Design the fixed pole of a lock solenoid, 30,000 a year. It attracts the moving core, stops it, and houses the spring that pushes the core up again. Dry housing, 500,000 strokes.

Heights are from the inner face of the steel yoke it stands on:
- Yoke: 2 mm sheet with a 9.5 mm hole; the joint must be permanent.
- Brass guide tube round the pole: 12.5 mm bore.
- Core: its lower end is 8.8 mm across, widening to 12.3 mm over 3.4 mm. A brass shim under it, 8.6 mm across and 0.2 mm thick, must come to rest at 14.5 mm. The core starts 3.5 mm higher, where the magnet is weakest and must still draw it down.
- Spring: 6.9 mm outside, 5.8 mm inside, pressing on the shim. It has to be 11.5 mm long with the core drawn.
- Push tube: 5.5 mm across, moving with the core right through pole and yoke.

Pull at the widest gap shapes the top. The pole ends in a conical cup parallel to the core's end, 8.8 mm across at its floor. At the start the core's lower edge, 1.0 mm above the cup's rim and 1.4 mm inside it, is then √(1.0² + 1.4²) = 1.7 mm from it, where flat faces would stand 3.7 mm apart. That is the gap from edge to edge only: the cones face each other after the first 0.3 mm of stroke. The cup stops at 17.2 mm height, which leaves a rim 0.4 mm wide in place of a knife edge.

The shim lands on the cup's floor at 14.5 mm. Below it a 7.2 mm pocket goes down to 3 mm, so the drawn spring has its 11.5 mm and lies wholly inside. The pocket's floor keeps a ledge 0.7 mm wide for the spring round the 5.8 mm bore, which clears the push tube.

The pole is 12.4 mm across, and 80 mm² of iron remains round the pocket. Its 9.44 mm neck passes through the yoke and is riveted to an 11 mm head.

C10C is soft, both magnetically and for forming. Cold heading suits the volume, as no feature is undercut before riveting. Zinc plating prevents rust.

CAD program (build123d, mm):

```python
"""Pole."""

from build123d import *

YOKE_T = 2
CORE_D = 12.4
POLE_H, POLE_NECK, POLE_BORE, POLE_POCKET, POLE_FLOOR, CONE_D, CONE_H = 18, 9.5, 5.8, 7.2, 3, 8.8, 3.5


def turned(*points):
    """A piece turned about z from its half section (r, z)."""
    with BuildPart() as piece:
        with BuildSketch(Plane.XZ):
            Polygon(*points, align=None)
        revolve(axis=Axis.Z)
    return piece.part


def pole_section(tail=None):
    """The lock spring stands in its pocket. It is riveted into the yoke; tail is the plain length that it has before"""
    neck, bore = POLE_NECK / 2 - 0.03, POLE_BORE / 2
    end = [(neck, -YOKE_T - tail), (bore, -YOKE_T - tail)] if tail else [(neck, -YOKE_T), (neck + 0.8, -YOKE_T), (neck + 0.8, -YOKE_T - 0.6), (bore, -YOKE_T - 0.6)]
    lip = CONE_D / 2 + (CORE_D - CONE_D) / 2 * (1 - 0.8 / CONE_H)
    return [(bore, POLE_FLOOR), (POLE_POCKET / 2, POLE_FLOOR), (POLE_POCKET / 2, POLE_H - CONE_H), (CONE_D / 2, POLE_H - CONE_H),
            (lip, POLE_H - 0.8), (CORE_D / 2, POLE_H - 0.8), (CORE_D / 2, 0), (neck, 0), *end]


tail = None

result = turned(*pole_section(tail))
```
